We need a cover over the 68 V distribution rings in a drone's electronics bay, so that a dropped tool or a chafed signal lead can't touch live metal. 200 a year.

Datum: centre of the bay floor, heights upward.
- Live studs stand up to 42 mm high. Rings and fuses reach a radius of 110.
- At both ends of the x axis, cable lugs reach a radius of 134, within 28 mm either side of the axis. Their tops are at most 40 high.
- Four insulating posts, 43 high with M4 threads, stand at radius 120, at 45°, 135°, 225° and 315°.
- The flight controller in the middle reaches a radius of 50 and must stay open from above.
- The cover goes in and out through a round deck opening of 270.

Eight 4 mm signal leads will lie on top in stick-on clips, centred at radius 66. The bay is closed and dry, but vibrates.

The guard must insulate, carry light leads and come out through the deck. A flat ring does all of it, routed from 1.5 mm flame-retardant polycarbonate, whose edges a laser would char. It needs no mould, and a clear sheet lets fuses be seen.

The ring runs from radius 52 to 116: 2 mm clear of the controller, and 6 mm past the fuses. Two ears, 64 wide, reach radius 134.5 and cover the lugs' tips by 0.5 mm. Ears of radius 133 would pass the deck more easily, but leave 1 mm of the tips bare in plan, where a thin tool that slips down the gap at the deck's edge can touch live metal. At 269 mm across, the guard still passes the 270 opening, with 0.5 mm each side.

Round pads of radius 9 carry the 4.5 mm post holes. The sheet lies only 1 mm above the tallest studs. Pressed by hand it may touch them, which is harmless because it insulates. Corners are rounded to 3 mm so they don't start cracks or cut leads.

The model, in CadQuery:

```python
"""Bus guard."""

from math import cos, radians, sin
import cadquery as cq

ARMS = 8
SECTOR_ANGLES = [360 / ARMS * k for k in range(ARMS)]
CLEAR = {3: 3.4, 4: 4.5, 5: 5.5, 6: 6.6, 8: 9}  # clearance holes
GUARD_R = (52, 116)
GUARD_T = 1.5
GUARD_EAR = (134.5, 64)  # the ears' reach and width; the lugs' tips lie at 134
GUARD_POST_R = 120


def polar(r, angle):
    return r * cos(radians(angle)), r * sin(radians(angle))


GUARD_POSTS = [polar(GUARD_POST_R, a) for a in SECTOR_ANGLES[1::2]]


def make_bus_guard():
    """Lies over every live stud, lug and fuse of the bus; the signal leads run on top of it.
    Its underside lies on z = 0, which is 43 above the bay's floor."""
    reach, wide = GUARD_EAR
    ears = (
        cq.Workplane("XY")
        .rect(2 * reach, wide)
        .extrude(GUARD_T)
        .intersect(cq.Workplane("XY").circle(reach).extrude(GUARD_T))
    )
    disc = cq.Workplane("XY").circle(GUARD_R[1]).extrude(GUARD_T)
    posts = cq.Workplane("XY").pushPoints(GUARD_POSTS).circle(9).extrude(GUARD_T)
    holes = cq.Workplane("XY").pushPoints(GUARD_POSTS).circle(CLEAR[4] / 2).extrude(GUARD_T)
    opening = cq.Workplane("XY").circle(GUARD_R[0]).extrude(GUARD_T)
    return (
        ears.union(disc)
        .union(posts)
        .edges("|Z")
        .filter(lambda e: abs(e.Center().y) > wide / 4)
        .fillet(3)
        .cut(holes)
        .cut(opening)
    )


result = make_bus_guard()
```
